Twelve watercolour cakes, 21 mm across and 3 mm thick, and a brush are held by this part in the base of a child's paint case. The brush is 89 mm long and 4.4 mm at its thickest. The child paints straight from the cakes, pressing on them with a wet brush, so drips must not reach the wood. The part lies on a plywood panel, in an opening of 142 x 104 mm whose rim is 12 mm above the panel; nothing may stand above that rim. The case is also carried upside down, and the brush must stay put but lift out with a finger. Contents may change between seasons, so tooling should be cheap, at 100,000 pieces a year.

A single closed skin holds the drips that fall inside its rim, so I vacuum form it from 0.45 mm HIPS sheet. The rim is 11.5 mm high and stands 2.5 mm above the deck, which makes a shallow basin for drips.

The wells are 22.5 mm wide at the mouth and 3.3 mm deep, so the cakes lie 0.3 mm below the deck. Thin sheet would sag under a pressed brush. Under each cake, a foot 14 mm across is therefore drawn down to the panel and glued there, and the cake sits on the ledge round it, glued so that it stays when the case is upside down.

Three rows of four leave a wider gap in front of the middle row for the brush's groove, 5 mm wide. Three nibs, on alternate sides, bow the handle slightly and hold it. A round dimple, 13 mm across and 4.5 mm deep, lets a fingernail under it. The nibs' grip is small for formed sheet and must be tried.

The part in CadQuery (millimetres):

```python
"""Paint tray."""

import math

import cadquery as cq

LENGTH, WIDTH = 158, 120
RAIL_T = 8
HANDLE_L, HANDLE_D, HANDLE_END_D, HANDLE_BELLY = 63, 4.4, 2.4, 14
FERRULE_L = 10
TUFT_L = 16
TRAY_WALL, DRAFT, BLEND = 0.25, 3, 0.9
TRAY_PLAY, POCKET_R = 1, 2
FLANGE_L, FLANGE_W = LENGTH - 2 * RAIL_T - TRAY_PLAY, WIDTH - 2 * RAIL_T - TRAY_PLAY  # glued to the panel
GRIP = 0.25  # by which each nib stands into the brush's room
NIB_D = 2.5
FLOOR = TRAY_WALL  # these floors lie on the panel and are glued to it
PAINT_TRAY = (134, 94, 11.5, 5, 3)
PAINT_DECK, WELL_D, WELL_Z = 9, 22.5, 5.7
FOOT_D = 14  # under each cake a foot is drawn down to the panel
CAKE_PITCH, CAKE_ROWS = 26.4, (31, 5, -31)
WELLS = [((i - 1.5) * CAKE_PITCH, y) for y in CAKE_ROWS for i in range(4)]
BRUSH_L = HANDLE_L + FERRULE_L + TUFT_L
BRUSH_X, BRUSH_Y, BRUSH_Z = BRUSH_L / 2 - HANDLE_L, -13, 7.9
GROOVE_L, GROOVE_W, DIMPLE_D, DIMPLE_DEPTH = BRUSH_L + 0.6, 5, 13, 4.5
BRUSH_NIBS = [(-16, 1), (10, -1), (36, 1)]  # place and side of three nibs that bow the handle a little


def arc_radius(chord, rise):
    return rise / 2 + chord**2 / (8 * rise)


def plan(length, width, corner, grow):
    """A rounded rectangle, or a circle if length and width are alike."""
    if length == width:
        return cq.Sketch().circle(length / 2 + grow)
    return cq.Sketch().rect(length + 2 * grow, width + 2 * grow).vertices().fillet(corner + grow)


def mound(x, y, length, width, corner, top, under):
    """A drafted block with a rounded top edge, standing on z = 0; its sizes hold at the top."""
    spread = top * math.tan(math.radians(DRAFT)) - under
    return (
        cq.Workplane("XY", origin=(x, y, 0))
        .placeSketch(plan(length, width, corner, spread))
        .extrude(top - under, taper=DRAFT)
        .edges(">Z")
        .fillet(BLEND - under)
    )


def hollow(x, y, length, width, corner, floor, mouth, under):
    """The room of a drafted pocket with a rounded floor edge; its sizes hold at the mouth."""
    return (
        cq.Workplane(cq.Plane((x, y, mouth), (1, 0, 0), (0, 0, -1)))
        .placeSketch(plan(length, width, corner, under))
        .extrude(mouth - floor + under, taper=DRAFT)
        .edges("<Z")
        .fillet(BLEND - TRAY_WALL + under)
    )


def basin(length, width, height, corner, rim, floor, under):
    form = mound(0, 0, length, width, corner, height, under).cut(
        hollow(0, 0, length - 2 * rim, width - 2 * rim, corner - rim, floor, height, under)
    )
    inner = form.faces(">Z").val().innerWires()[0]
    return form.newObject(inner.Edges()).fillet(BLEND - under)


def mouths(form, deck):
    """The edges round the pockets in a deck."""
    return [edge for face in form.faces("|Z").vals() if abs(face.Center().z - deck) < 0.01
            for wire in face.innerWires() for edge in wire.Edges()]


def slope(rise):
    """How much a width changes with its draft over that rise."""
    return 2 * rise * math.tan(math.radians(DRAFT))


def pinch(size, rise):
    """From a tool's middle to the nib that grips it so far under the nib's top."""
    return (size + slope(rise) + NIB_D) / 2 - GRIP


def paint_tray_form(under):
    floor, dimple = BRUSH_Z - HANDLE_D / 2, arc_radius(DIMPLE_D, DIMPLE_DEPTH)
    taper, top = (HANDLE_D - HANDLE_END_D) / (HANDLE_L - HANDLE_BELLY), PAINT_DECK - 0.1

    form = basin(*PAINT_TRAY, PAINT_DECK, under)
    for x, y in WELLS:
        form = form.cut(hollow(x, y, WELL_D, WELL_D, 0, WELL_Z, PAINT_DECK, under))
    form = form.cut(hollow(0, BRUSH_Y, GROOVE_L, GROOVE_W, POCKET_R, floor, PAINT_DECK, under))
    for x, y in WELLS:
        form = form.cut(hollow(x, y, FOOT_D, FOOT_D, 0, FLOOR, WELL_Z, under))
    edges = mouths(form, PAINT_DECK - under) + mouths(form, WELL_Z - under)
    form = form.newObject(edges).fillet(BLEND - under)

    # finger dimple
    form = form.cut(
        cq.Workplane("XY", origin=(0, BRUSH_Y, PAINT_DECK - DIMPLE_DEPTH + dimple))
        .sphere(dimple + under, angle2=-5)
    )

    for x, side in BRUSH_NIBS:
        handle = HANDLE_D - taper * max(x - BRUSH_X - HANDLE_BELLY, 0)
        y = BRUSH_Y + side * pinch(handle, top - BRUSH_Z)
        form = form.union(mound(x, y, NIB_D, NIB_D, 0, top, under))
    return form


result = (
    cq.Workplane("XY")
    .box(FLANGE_L, FLANGE_W, TRAY_WALL, centered=(True, True, False))
    .union(paint_tray_form(0))
    .cut(paint_tray_form(TRAY_WALL))
)
```
